This part screws a push-in fitting for 4 mm tube into an M5 x 0.8 port, 4 mm deep with an 8 mm flat seat, over a 7.6 x 0.5 mm sealing washer whose thin lip, 3.8 mm in bore, must settle behind the thread. Measured from its tube-side end face, on which a flat ring of 8.8 mm outside and 4.25 mm bore is pressed, a 10 mm sleeve's rim is rolled in around it, from 8.86 mm across at 0.2 mm to 8.4 mm at 0.8 mm, and pulls with 80 N; inside go a 3.8 x 1.3 mm O-ring and the end of the tube (3.9 to 4.1 mm), which may draw back 1.5 mm in use. It must take 1.6 Nm from a tool that reaches it only through a 3.5 mm opening on the axis, pass 100 l/min of air at 6 bar with 1 bar of drop, hold 10 bar and resist chlorinated cleaners; 50,000 are needed a year.

The tool comes down the axis, so the air passage doubles as a key socket: a 2.02 mm hexagon, 3.5 mm² in area, good for about 135 l/min. It is broached through into a 2.35 mm passage, wider than its 2.33 mm corners, so chips fall out.

The part is turned from cold-drawn 316 of 500 MPa yield. The 3.9 mm undercut receives the washer's lip and leaves 8.4 mm² of steel; 1.6 Nm pulls it with about 1,600 N, or 190 MPa. The 7.6 mm boss covers the washer.

The O-ring's pocket is 6.15 mm across, which squeezes it 13 to 21% on the tube, and opens through a 25° lead to 6.55 mm. Below it, a 4.15 mm socket runs 2.6 mm to the tube's stop, so a tube drawn back 1.5 mm is still guided and sealed. The spigot narrows from 8.86 to 8.4 mm, a dovetail that the rolled rim can't slip off.

CAD program (OpenSCAD, mm):

```openscad
// Body. Z runs up from the stud's tip; the tube-side end face, the brief's datum, is at SEAT_Z.

$fn = 96;

TUBE_D = 4;
BARREL_D = 10;
EDGE = 0.1;
THREAD_D = 5;
TIP_CHAMFER = 0.55;
THREAD_Z = 2.6;
UNDERCUT_D = 3.9;
UNDERCUT_Z = 2.9;
UNDERCUT_FILLET = 0.2;
BOSS_D = 7.6;
BOSS_Z = 3.9;
BOSS_FILLET = 0.4;
BARREL_Z = 5.2;
SEAM_Z = 8.2;
PASSAGE_D = 2.35;  // just over the hexagon's corners, so that the broach's chips fall free
PASSAGE_SINK_D = 2.9;
HEX_FLATS = 2.02;  // full flats for an ISO 2936 key of 2 mm
PILOT_D = 2;
HEX_Z = 1.6;
HEX_SINK_D = 2.4;
SOCKET_D = TUBE_D + 0.15;  // ISO 14743 push-in 4, with the tube's stop
STOP_Z = 4.7;
SOCKET_LEAD = 0.15;
POCKET_D = 6.15;
POCKET_Z = 7.3;
LEAD_D = 6.55;
LEAD_ANGLE = 25;
SPIGOT_D = 8.86;
SEAT_Z = 9;
DOVETAIL_D = 8.4;  // takes the sleeve's rolled rim
DOVETAIL_Z = 8.8;
eps = 0.01;

// Length of a cone between two diameters, at an angle to the axis.
function run(large_d, small_d, angle) = (large_d - small_d) / 2 / tan(angle);

PASSAGE_Z = HEX_Z - run(PASSAGE_D, PILOT_D, 59);
LEAD_Z = SEAT_Z - run(LEAD_D, POCKET_D, LEAD_ANGLE);

// Fillet from a cylinder up into the shoulder above it, as (diameter, z) corners.
function fillet(d, z, r) =
    [for (a = [180:-3.75:90]) [d + 2 * r * (1 + cos(a)), z - r * (1 - sin(a))]];

// Round piece from the (diameter, z) corners of half its section.
module revolved(corners) {
    rotate_extrude()
        polygon([for (c = corners) [c[0] / 2, c[1]]]);
}

// stud, boss, barrel and dovetailed spigot
module outside() {
    revolved(concat(
        [[0, 0],
         [THREAD_D - 2 * TIP_CHAMFER, 0], [THREAD_D, TIP_CHAMFER],
         [THREAD_D, THREAD_Z], [UNDERCUT_D, UNDERCUT_Z]],
        fillet(UNDERCUT_D, BOSS_Z, UNDERCUT_FILLET),
        [[BOSS_D - 2 * EDGE, BOSS_Z], [BOSS_D, BOSS_Z + EDGE]],
        fillet(BOSS_D, BARREL_Z, BOSS_FILLET),
        [[BARREL_D - 2 * EDGE, BARREL_Z], [BARREL_D, BARREL_Z + EDGE],
         [BARREL_D, SEAM_Z - EDGE], [BARREL_D - 2 * EDGE, SEAM_Z],
         [DOVETAIL_D, SEAM_Z], [SPIGOT_D, DOVETAIL_Z],
         [SPIGOT_D, SEAT_Z], [0, SEAT_Z]]
    ));
}

// passage, the hexagon's pilot, tube socket and seal pocket
module bore() {
    revolved([
        [0, -eps], [PASSAGE_SINK_D, -eps],
        [PASSAGE_SINK_D, 0], [PASSAGE_D, (PASSAGE_SINK_D - PASSAGE_D) / 2],
        [PASSAGE_D, PASSAGE_Z], [PILOT_D, HEX_Z],
        [PILOT_D, STOP_Z - (HEX_SINK_D - PILOT_D) / 2], [HEX_SINK_D, STOP_Z],
        [SOCKET_D, STOP_Z],
        [SOCKET_D, POCKET_Z - SOCKET_LEAD], [SOCKET_D + 2 * SOCKET_LEAD, POCKET_Z],
        [POCKET_D, POCKET_Z], [POCKET_D, LEAD_Z],
        [LEAD_D, SEAT_Z], [LEAD_D, SEAT_Z + eps], [0, SEAT_Z + eps]
    ]);
}

module hexagon() {
    translate([0, 0, PASSAGE_Z])
        cylinder(d = HEX_FLATS / cos(30), h = STOP_Z - PASSAGE_Z, $fn = 6);
}

difference() {
    outside();
    bore();
    hexagon();
}
```
